Under a spindle's nose flange, 186 mm across, hangs a plate that closes a gear case and carries the 9 kg drive of a turning ring; heights count from the flange's underside and x from the spindle axis. The flange has a 151.88 mm register, 4 long, and four M6 screws on radius 86, at 45° to the x and y axes. The case below is 210 mm across, with an arm 118 wide out to x -193.5; it has a 190 mm bore, its top face at -4, seven M5 threads on radius 99.5, one every 45° except toward the drive, and two at x -181, y ±49, while the drive's plate rests at +7, held by M5 screws there and at x -91, y ±49, with a 70 mm gearbox spigot flush with its underside and a 40 mm pinion hub passing at x -133; the teeth push with up to 780 N.

The plate has to locate two round parts on one axis, so its 152 register and 189.88 spigot are cut in one clamping. Clearances of 0.12 are enough, since the gear mesh is set by shifting the drive.

It is milled from 6061 and anodised black. The rim is 4 thick. The spigot adds 6 below, which gives the four M6 screws 10 mm of thread. Toward the drive a pad rises to +7, 11 thick in all, for two tapped M5 holes and the drive's weight.

A 72 recess, 1 deep, keeps the gearbox spigot off the pad, so the drive seats on its own flange. The 50 hole passes the pinion's hub but not its teeth, so the pinion goes on from below.

The weak spot is the rim: outside the seven case screws only about 1.2 mm of metal remains.

CAD program (CadQuery, mm):

```python
"""Case cover. Heights count from the spindle's nose face: the flange's underside is at z = 80."""

import cadquery as cq

SLIP = 0.12

FLANGE_D, FLANGE_Z, REGISTER_D = 186, 80, 152
MODULE = 2
GEAR_TEETH = 92
PINION_TEETH = 41
SERVO_X = -MODULE * (GEAR_TEETH + PINION_TEETH) / 2
DRUM_D = 210
CASE_TOP = 76
ARM_X = -193.5
ARM_W = 118
ARM_R = 9
ROOM_D = 190
COVER_Z = 70
COVER_INSET, PAD_TOP, PINION_HOLE = 1.5, 87, 50  # the hole passes only the pinion's hub
PLATE_X = (-195, -83)
PLATE_SCREW_X = (-181, -91)
PLATE_SCREW_Y = 49
OUTPUT_SPIGOT = 70
RECESS_D, RECESS_Z = OUTPUT_SPIGOT + 2, PAD_TOP - 1  # in the cover's pad, so that the gearbox seats on its flange and not on its spigot
ARM_SCREWS, PAD_SCREWS = ([(x, s * PLATE_SCREW_Y) for s in (-1, 1)] for x in PLATE_SCREW_X)


def cover_outline():
    """A drum with its arm toward the servo."""
    height = PAD_TOP - CASE_TOP
    arm_x = ARM_X + COVER_INSET
    arm_w = ARM_W - 2 * COVER_INSET
    arm = cq.Workplane("XY", origin=(arm_x, 0, CASE_TOP)).box(
        -arm_x, arm_w, height, centered=(False, True, False)
    )
    neck = cq.selectors.BoxSelector((-95, -65, CASE_TOP), (-75, 65, PAD_TOP))
    return (
        cq.Workplane("XY", origin=(0, 0, CASE_TOP))
        .circle(DRUM_D / 2 - COVER_INSET)
        .extrude(height)
        .union(arm)
        .edges("|Z").edges(neck).fillet(12)
        .edges("|Z").edges("<X").fillet(ARM_R)
    )


# the space from the flange's underside up, which leaves the pad standing on the arm
above_flange = (
    cq.Workplane("XY", origin=(PLATE_X[1], 0, FLANGE_Z))
    .box(DRUM_D, DRUM_D, PAD_TOP - FLANGE_Z, centered=(False, True, False))
    .union(
        cq.Workplane("XY", origin=(0, 0, FLANGE_Z))
        .circle(FLANGE_D / 2 + 1)
        .extrude(PAD_TOP - FLANGE_Z)
    )
)

room_disc = (
    cq.Workplane("XY", origin=(0, 0, COVER_Z))
    .circle((ROOM_D - SLIP) / 2)
    .extrude(CASE_TOP - COVER_Z)
)

cover = cover_outline().cut(above_flange).union(room_disc)

result = (
    cover.copyWorkplane(cq.Workplane("XY", origin=(0, 0, PAD_TOP)))
    .pushPoints([(0, 0)]).hole(REGISTER_D)
    .pushPoints([(SERVO_X, 0)]).cboreHole(PINION_HOLE, RECESS_D, PAD_TOP - RECESS_Z)
    # cover screws
    .polarArray(99.5, -135, 270, 7).hole(5.5)
    # arm screws
    .pushPoints(ARM_SCREWS).hole(5.5)
    # pad screws
    .pushPoints(PAD_SCREWS).hole(5)
    # flange screws
    .polarArray(86, 45, 360, 4).hole(6)
)
```
